Each end of a servo motor's stator needs a piece that the coils are wound over, 40,000 a year. The same piece must suit both ends. Height counts from the stack's end face, radius from the shaft axis.

- Stack: 60 outside, 35 bore, nine teeth 6 mm wide. The slots run from 18.8 to 25.2 mm along the teeth, with 2.2 mm mouths. Slot liners stand out 2.5 mm.
- Coils: radius 19.9 to 24.5, rising to 5.7 mm at the inside and 7.4 at the outside.
- Circuit ring: underside at height 9.5, carried by this piece, 2 mm clear of the coils.
- Terminal pins: 0.8 mm, two a tooth, 26.5 out and 3.5 to each side, set in epoxy.
- A cap, 57.2 mm inside, fits over it; the rotor is 34.2 across.

The link is at 720 V, with 3 mm of creepage to the iron. The winding runs above 110 °C and is soaked in resin.

Winding tension and heat decide the material: PPS with 40% glass stays stiff well above 110 °C and moulds thin walls.

A plate 2.5 mm thick repeats the stack's slots, so the liners' ends locate it. It is 57 mm across. From the coil's side of the plate to the iron, the path over the rim is longer than 3 mm. Beside each tooth, though, the coil crosses the joint between plate and liner, and down this joint, if it were open, the iron is only 2.5 mm away, 0.5 mm too near. The liners' ends are therefore bedded in epoxy, like the pins, over the plate's full 2.5 mm, and the plate's slots are 0.05 mm wider on each side of a tooth to give it room. The epoxy has to show along the whole joint; it is then wiped flush and cured before winding, so that no open path is left there.

Each tooth has an inner and an outer cheek, up to 6.5 mm, and the coil is wound between them. Its outermost turns stand 0.9 mm above the cheek and rely on the resin. A narrow post on each outer cheek rises to 9.5 mm and carries the ring 2.1 mm above the copper.

The pin holes are 0.95 mm wide and 3 mm deep, which leaves room for epoxy. One flat face and everything else drawn one way need only a simple mould.

The part in build123d (millimetres):

```python
"""Winding insulator."""

from math import cos, radians, sin, tan
from build123d import *

SLOTS = 9
STATOR_BORE = 35
SLOT_PITCH = 360 / SLOTS
TEETH = [90 + k * SLOT_PITCH for k in range(SLOTS)]
TOOTH_W, TOOTH_TIP, TOOTH_ROOT, SLOT_MOUTH, SLOT_R = 6, 18.8, 25.2, 2.2, 0.8
INSULATOR_D, INSULATOR_T = 57, 2.5
CHEEK_H, OUTER_CHEEK_W, OUTER_CHEEK_T, POST_W, POST_H = 6.5, 10.4, 2.6, 3, 9.5
PIN_D = 0.8
PIN_OUT = 26.5
PIN_SIDE = 3.5
PIN_DEPTH = 3
PIN_PLAY = 0.15
LINER_BED = 0.05  # room beside each tooth for the epoxy that beds the liners' ends and shuts the creepage path to the iron
DOWN = (Align.CENTER, Align.CENTER, Align.MAX)


def turned_by(point, angle):
    x, y = point
    return x * cos(radians(angle)) - y * sin(radians(angle)), x * sin(radians(angle)) + y * cos(radians(angle))


def level(z):
    return Plane.XY.offset(z)


def bends(corners):
    """Each corner, anticlockwise: its point, the way in, the angle it turns by and its radius."""
    area = sum(a[0] * b[1] - a[1] * b[0] for a, b in zip(corners, [*corners[1:], corners[0]]))
    corners = corners if area > 0 else corners[::-1]
    points = [Vector(*c[:2]) for c in corners]
    for k, at in enumerate(points):
        way = (at - points[k - 1]).normalized()
        yield at, way, way.get_signed_angle(points[(k + 1) % len(points)] - at, Vector(0, 0, 1)), (*corners[k], 0)[2]


def outline(corners, plane=Plane.XY, inset=0):
    """A sketch through corners (x, y), or (x, y, radius) where they are rounded; its sides are moved in by inset."""
    runs = []
    for at, way, turn, radius in bends(corners):
        at += way.rotate(Axis.Z, 90 + turn / 2) * inset / cos(radians(turn / 2))
        reach = radius and radius * tan(radians(abs(turn) / 2)) - inset * tan(radians(turn / 2))
        runs.append((at - way * reach, at + way.rotate(Axis.Z, turn) * reach, way))
    with BuildSketch(plane) as sketch:
        with BuildLine():
            for k, (start, end, way) in enumerate(runs):
                if (start - runs[k - 1][1]).length > 1e-5:
                    Line(runs[k - 1][1], start)
                if (end - start).length > 1e-5:
                    TangentArc(start, end, tangent=way)
        make_face()
    return sketch.sketch


def on_tooth(out, side):
    """A point of the slot that lies along x, measured along and off the tooth above it."""
    return turned_by((out, -side), SLOT_PITCH / 2)


def slot_corners():
    half = radians(SLOT_PITCH / 2)
    lip = (TOOTH_TIP - SLOT_MOUTH / 2 * sin(half)) / cos(half)
    side = TOOTH_W / 2 - LINER_BED
    upper = [(*on_tooth(TOOTH_ROOT, side), SLOT_R), (*on_tooth(TOOTH_TIP, side), SLOT_R), (lip, SLOT_MOUTH / 2, 0.3), (STATOR_BORE / 2 - 1, SLOT_MOUTH / 2, 0.3)]
    return [(TOOTH_ROOT / cos(half), 0, SLOT_R), *upper, *[(x, -y, r) for x, y, r in upper[::-1]]]


def pin_places():
    """Start and end of each coil in turn."""
    return [turned_by((PIN_OUT, way * PIN_SIDE), tooth) for tooth in TEETH for way in (-1, 1)]


bore = STATOR_BORE / 2 + 0.15
with BuildPart() as insulator:
    with BuildSketch():
        Circle(INSULATOR_D / 2)
        Circle(bore, mode=Mode.SUBTRACT)
        with PolarLocations(0, SLOTS, TEETH[0] + SLOT_PITCH / 2):
            add(outline(slot_corners()), mode=Mode.SUBTRACT)
    extrude(amount=INSULATOR_T)
    # the cheeks between which each coil is wound
    with BuildSketch(level(INSULATOR_T)):
        with PolarLocations(bore + 0.8, SLOTS, TEETH[0]):
            Rectangle(1.4, TOOTH_W - 0.2)
    extrude(amount=CHEEK_H - INSULATOR_T, taper=1)
    with BuildSketch(level(INSULATOR_T)):
        with PolarLocations(PIN_OUT, SLOTS, TEETH[0]):
            RectangleRounded(OUTER_CHEEK_T - 0.1, OUTER_CHEEK_W, 0.6)
    extrude(amount=CHEEK_H - INSULATOR_T, taper=1)
    # posts hold the connection ring clear of the coils
    with BuildSketch(level(CHEEK_H)):
        with PolarLocations(PIN_OUT, SLOTS, TEETH[0]):
            RectangleRounded(OUTER_CHEEK_T - 0.6, POST_W, 0.6)
    extrude(amount=POST_H - CHEEK_H, taper=1)
    with Locations(*[(*at, CHEEK_H) for at in pin_places()]):
        Cylinder((PIN_D + PIN_PLAY) / 2, PIN_DEPTH, align=DOWN, mode=Mode.SUBTRACT)

result = insulator.part
```
